A short shaft passes the engine's power on from two V-belts to a ribbed belt, at 3,600 rpm and 30 N m. All positions are along the shaft from the middle of the V-belts. The V-belt pulley occupies −22 to +30 mm and the ribbed one 210 to 262 mm; both have 25 mm bores with 8 mm keyways and are held by an end washer and an M8 bolt. The bearings' inner rings, 25 mm bore, sit at 38 to 72 mm and 176 to 210 mm. An 8 mm spacer fills the gap between the first pulley and its bearing. Between the bearings the shaft drops into 34 mm wide slots in two plates. The bearings are bolted to these plates, whose distance strays by up to 2 mm in welding. When the clutch slips at 110 N m, the V-belts pull sideways with 2.5 kN. 200 a year, used in dust and wet.

Both pulleys hang outside their bearings, so bending at a bearing decides the diameter. From the V-belts to the middle of the near ring is 55 mm: 2.5 kN × 55 mm = 138 N m, or 90 MPa in a 25 mm section. C45 carries that comfortably, and its keyways stand up to the torque.

I start from 30 mm bright bar and leave the middle 102 mm as bought. That gives a shoulder for each bearing ring and still passes the 34 mm slots. Only the two ends are turned, to 24.98 mm.

The shaft is 280 mm long. It stops 1 mm inside the V-belt pulley's outer face and 3 mm inside the ribbed one's, so the washers clamp the pulleys and not the shaft. Each end has an M8 thread, 20 mm deep, and a keyway for a 40 mm key. Both keyways lie on the same side and are milled in one setting. Zinc plating keeps rust off.

The shaft allows for the welding. If its shoulders touched both rings with no gap, the bolts would load the bearings endways when the plates stray by up to 2 mm. So only the shoulder at 72 mm touches its ring, and the other stands at 174 mm, 2 mm short of its ring's place. That leaves a gap of 0 to 4 mm. Shim rings, 25 mm bore and 30 mm outside, fill the gap measured between that shoulder and its ring, and pass the 34 mm slot. The shaft's end is 2 mm shorter too, at 259 mm, so it still stops 1 mm inside the ribbed pulley when the plates are 2 mm too close.

The part in FreeCAD (millimetres):

```python
"""Countershaft. z = 0 is its end at the V-belts, which lies at -21 mm in the brief. MAIN_BELTS_X counts from the machine's middle."""

import math
import FreeCAD as App
import Part
from FreeCAD import Vector

HEAD_X, HEAD_HALF = -25, 405
SIDE_T = 6
SHAFT_D, SHAFT_BODY_D, SEAT_D = 25, 30, 24.98
KEY_W = 8
KEY_H = 7
KEY_SUNK = 4
KEY_L = 40
UNIT_RING = (2, 36)
END_THREAD = 20
SHOULDER_GAP = 2  # one shoulder locates the shaft; the other stands off by what the plates stray, and is shimmed
PULLEY_W = 44
PULLEY_HUB = 8
MAIN_BELTS_X, PULLEY_SPACER = 212, 8
CRANK_THREAD = 9.525
PITCH = {3: 0.5, 4: 0.7, 5: 0.8, 6: 1, 8: 1.25, CRANK_THREAD: 1.058, 10: 1.5, 12: 1.75, 16: 1.5, 22: 1.5}


def tan(degrees):
    return math.tan(math.radians(degrees))


HEAD_OUT = HEAD_HALF + SIDE_T
PULLEY_L = PULLEY_W + PULLEY_HUB
OUTER_PULLEY = HEAD_OUT + UNIT_RING[1]
INNER_PULLEY = MAIN_BELTS_X + PULLEY_W / 2 + PULLEY_HUB  # overhung, so that the V-belts slip off over its free end
INNER_UNIT = INNER_PULLEY + PULLEY_SPACER + UNIT_RING[1]
COUNTERSHAFT_FROM = INNER_PULLEY - PULLEY_L + 1
COUNTERSHAFT_STEPS = [x - COUNTERSHAFT_FROM for x in (INNER_UNIT - UNIT_RING[0], HEAD_X + HEAD_OUT + UNIT_RING[0] - SHOULDER_GAP, HEAD_X + OUTER_PULLEY + PULLEY_L - 1 - SHOULDER_GAP)]
COUNTERSHAFT_KEYS = [x + PULLEY_L / 2 - COUNTERSHAFT_FROM for x in (INNER_PULLEY - PULLEY_L, HEAD_X + OUTER_PULLEY)]


def outline(*points):
    """A face through corners (r, z)."""
    corners = [Vector(r, 0, z) for r, z in points]
    return Part.Face(Part.makePolygon(corners + corners[:1]))


def stepped(steps, edge=0.8):
    """Half section of a round piece from z = 0: steps are (diameter, up to z). Its ends are chamfered."""
    side = [(d / 2, z) for (d, top), low in zip(steps, [0, *(z for _, z in steps)]) for z in (low, top)]
    (first, _), (last, length) = side[0], side[-1]
    return outline((first - edge, 0), (first, edge), *side[1:-1], (last, length - edge), (last - edge, length), (0, length), (0, 0))


def tap_hole(d, depth, level, way):
    """A blind tapped hole in the end of a round piece; way points into the metal."""
    core, drilled = (d - PITCH[d]) / 2, depth + 3 * PITCH[d]
    shape = [(0, 0), (d / 2, 0), (d / 2, depth), (core, depth), (core, drilled), (0, drilled + core * tan(20))]
    return outline(*((r, level + way * z) for r, z in shape)).revolve(Vector(0, 0, 0), Vector(0, 0, 1), 360)


def key_shape(length, width=KEY_W, floor=SHAFT_D / 2 - KEY_SUNK):
    r, straight = width / 2, (length - width) / 2
    a, b = Vector(floor, -r, -straight), Vector(floor, -r, straight)
    c, d = Vector(floor, r, straight), Vector(floor, r, -straight)
    return Part.Face(Part.Wire([
        Part.LineSegment(a, b).toShape(),
        Part.Arc(b, Vector(floor, 0, length / 2), c).toShape(),
        Part.LineSegment(c, d).toShape(),
        Part.Arc(d, Vector(floor, 0, -length / 2), a).toShape(),
    ]))


def key_seat(level, length=KEY_L):
    return key_shape(length).translated(Vector(0, 0, level)).extrude(Vector(KEY_H, 0, 0))


levels = COUNTERSHAFT_STEPS
keys = COUNTERSHAFT_KEYS
both_ends = True

shaft = stepped(list(zip((SEAT_D, SHAFT_BODY_D, SEAT_D), levels))).revolve(Vector(0, 0, 0), Vector(0, 0, 1), 360)
shaft = shaft.cut(tap_hole(8, END_THREAD, levels[-1], -1))
if both_ends:
    shaft = shaft.cut(tap_hole(8, END_THREAD, 0, 1))
for level in keys:
    shaft = shaft.cut(key_seat(level))

result = shaft
Part.show(result)
```
